A loading table in a robot cell slides on two profile rails. This part carries the rails and the air cylinder between them. Forty-eight a year.

From the bed's centre (x across, y along, mm):
- Rails: 23 wide and 1,560 long, centred at x = ±260, with M6 screws every 120 from y = −720 to 720. They must lie parallel and in one plane.
- Cylinder: four M8 screws at x = ±38, y = −660 and 610.
- Below: two upright steel plates 8 thick at x = ±110, to which the bed is joined for good.
- Round the front: a steel skirt 5 thick, joined for good to the bed's front edge and to its sides back to y = −240. It stands 48 above the bed.
- Load: table and parts, 1.65 kN, on four carriages 84 long and 360 apart along the rails. With the parts on the table's front edge, each front carriage presses with 1,150 N.
- Room: 700 wide and 1,620 long.
- Abrasive dust.

Each rail hangs 146 mm outside its supporting plate, so the bed must be stiff there. I use 15 mm mild steel S235, 654 × 1,590, which also welds to the plates. With 1,150 N on each front carriage, spread over some 280 mm of the bed's length, the overhang bends by 0.11 mm, if all of it is taken as the 13 mm left under the rail. The bed also bows up between the plates, which tilts the overhangs and lowers the rails by another 0.16 mm. That makes about 0.27 mm, alike on both sides, without counting the skirt's help.

The rails need true seats, so I mill two, 30 wide and 2 deep. Their inner edges, at x = ±248.5, are shoulders: each rail is pushed against its own and is then straight and parallel without measuring. The seats are milled after welding, which takes out the distortion. The skirt then stands 3 mm from their front ends and 48 above the bed, so the cutter, 22 across at most, must stick out of its holder by more than 50 mm.

The 26 M6 and four M8 threads go right through, so chips and dust fall out. Six plain 5.5 holes hold the bed on the mill.

The model, in build123d:

```python
"""Table bed."""

from collections import namedtuple
from functools import cache
from build123d import *

Facing = namedtuple("Facing", "on size stock hole", defaults=(6, 0))  # open face; hole: a middle with no metal in it
Shoulder = namedtuple("Shoulder", "on size stock boss")  # face round a spigot of diameter boss
BackFacing = namedtuple("BackFacing", "on below width boss size")  # back of a flange, cut from its front
Bore = namedtuple("Bore", "on size depth cored fit", defaults=(0, False))  # fit: H7, with a lead-in
Drilled = namedtuple("Drilled", "on at d depth pointed", defaults=(False,))
Reamed = namedtuple("Reamed", "on at d depth pointed", defaults=(False,))  # pointed: blind, and ending in the cone of a jobber drill
Tapped = namedtuple("Tapped", "on at d depth through", defaults=(False,))
PITCH = {3: 0.5, 4: 0.7, 5: 0.8, 6: 1, 8: 1.25, 10: 1.5, 12: 1.75, 16: 2, 20: 2.5, 24: 3}
LEAD_IN = 1
TOOLING_HOLE = 5.5
X = Vector(1, 0, 0)
Z = Vector(0, 0, 1)
MIDDLE = [(0, 0)]


def on(normal, x=0, y=0, z=0):
    """The plane through a point. Its x is the piece's X (Y on a face that looks along X), reversed on faces that look along +Y or -X, and its y points up on upright faces."""
    return Plane((x, y, z), X if normal.Z else Z.cross(normal), normal)


def grid(dx, dy, nx=2, ny=2, at=(0, 0)):
    return [(at[0] + dx * (i - (nx - 1) / 2), at[1] + dy * (j - (ny - 1) / 2)) for i in range(nx) for j in range(ny)]


Guide = namedtuple("Guide", "width height total carriage holes m length fixings")
TABLE_TRAVEL = 1050
BED = (654, 1590)
BED_Y = 50
BED_THICK = 15
RAIL_SEAT = 2
TABLE_GUIDE = Guide(23, 22, 40, (48, 84), grid(35, 35), 6, 1560, grid(0, 120, 1, 13))  # profile rail 25, every second hole used
RAIL_X = 260
SLIDER_Y, SLIDER, CYLINDER_CAP = -500, 160, 60  # rodless air cylinder
CYLINDER_FEET = grid(76, TABLE_TRAVEL + SLIDER + CYLINDER_CAP, at=(0, TABLE_TRAVEL / 2))
BED_TOOLING = Drilled(on(Z), grid(380, 700, 2, 3), TOOLING_HOLE, BED_THICK)  # for holding on the mill
BED_CUTS = [*[Bore(on(Z, s * (RAIL_X + 3.5)), (TABLE_GUIDE.width + 7, TABLE_GUIDE.length + 24, 11), RAIL_SEAT) for s in (-1, 1)],  # the inner edges are the rails' datums
            Tapped(on(Z, z=-RAIL_SEAT), [(s * RAIL_X, s * y) for s in (-1, 1) for _, y in TABLE_GUIDE.fixings], TABLE_GUIDE.m, BED_THICK - RAIL_SEAT, True),
            Tapped(on(Z, y=SLIDER_Y - BED_Y), CYLINDER_FEET, 8, BED_THICK, True)]


def outline(size, plane=Plane.XY, at=MIDDLE):
    with BuildSketch(plane) as sketch:
        with Locations(*at):
            if not isinstance(size, tuple):
                Circle(size / 2)
            elif len(size) == 2:
                Rectangle(*size)
            else:
                RectangleRounded(*size)
    return sketch.sketch


def figure(points, plane=Plane.XY):
    """A closed outline through (x, y) or (x, y, corner radius)."""
    with BuildSketch(plane) as sketch:
        corners = [p[:2] for p in points]
        clockwise = sum(a[0] * b[1] - b[0] * a[1] for a, b in zip(corners, corners[1:] + corners[:1])) < 0
        Polygon(*corners[::-1 if clockwise else 1], align=None)
        for x, y, radius in (p for p in points if len(p) > 2):
            fillet(sketch.vertices().sort_by_distance((x, y, 0))[0], radius)
    return sketch.sketch


def boss(size, z0, z1, plane=Plane.XY, at=MIDDLE, taper=0):
    extrude(outline(size, plane.offset(z0), at), z1 - z0, taper=taper)


def recess(size, z0, z1, plane=Plane.XY, at=MIDDLE, taper=0):
    extrude(outline(size, plane.offset(z0), at), z1 - z0, taper=taper, mode=Mode.SUBTRACT)


def turned(profile, plane=Plane.XY, mode=Mode.ADD):
    """Revolves (radius, z) or (radius, z, corner radius) about the plane's normal."""
    revolve(figure(profile, Plane(plane.origin, plane.x_dir, -plane.y_dir)), Axis(plane.origin, plane.z_dir), mode=mode)


def machine(cuts):
    for cut in cuts:
        if isinstance(cut, Facing):
            recess(cut.size, 0, cut.stock, cut.on)
        elif isinstance(cut, (Shoulder, BackFacing)):
            z0, z1 = (0, cut.stock) if isinstance(cut, Shoulder) else (-cut.below - cut.width, -cut.below)
            turned([(cut.boss / 2, z0), (cut.size / 2, z0), (cut.size / 2, z1), (cut.boss / 2, z1)], cut.on, Mode.SUBTRACT)
        elif isinstance(cut, Bore) and cut.fit:
            r = cut.size / 2
            turned([(0, 0), (r + LEAD_IN, 0), (r, -LEAD_IN), (r, -cut.depth), (0, -cut.depth)], cut.on, Mode.SUBTRACT)
        elif isinstance(cut, Bore):
            recess(cut.size, -cut.depth, 0, cut.on)
        elif isinstance(cut, Tapped) and not cut.through:
            recess(cut.d, -cut.depth, 0, cut.on, cut.at)
            recess(round(cut.d - PITCH[cut.d], 1), -cut.depth - 2 * PITCH[cut.d], 0, cut.on, cut.at)
        elif isinstance(cut, (Drilled, Reamed)) and cut.pointed:
            for spot in cut.at:
                turned([(0, 0), (cut.d / 2, 0), (cut.d / 2, -cut.depth - 1), (0, -cut.depth - 1 - 0.3 * cut.d)], Plane(cut.on.location * Pos(*spot)), Mode.SUBTRACT)
        else:
            recess(cut.d, -cut.depth, 0, cut.on, cut.at)
            if isinstance(cut, Reamed):
                recess(round(cut.d) - (0.2 if cut.d < 13 else 0.5), -cut.depth - 1, 0, cut.on, cut.at)


@cache
def bed_blank():
    with BuildPart() as bed:
        boss((*BED, 8), -BED_THICK, 0)
    return bed.part


with BuildPart() as bed:
    add(bed_blank())
    machine([BED_TOOLING, *BED_CUTS])

result = bed.part
```
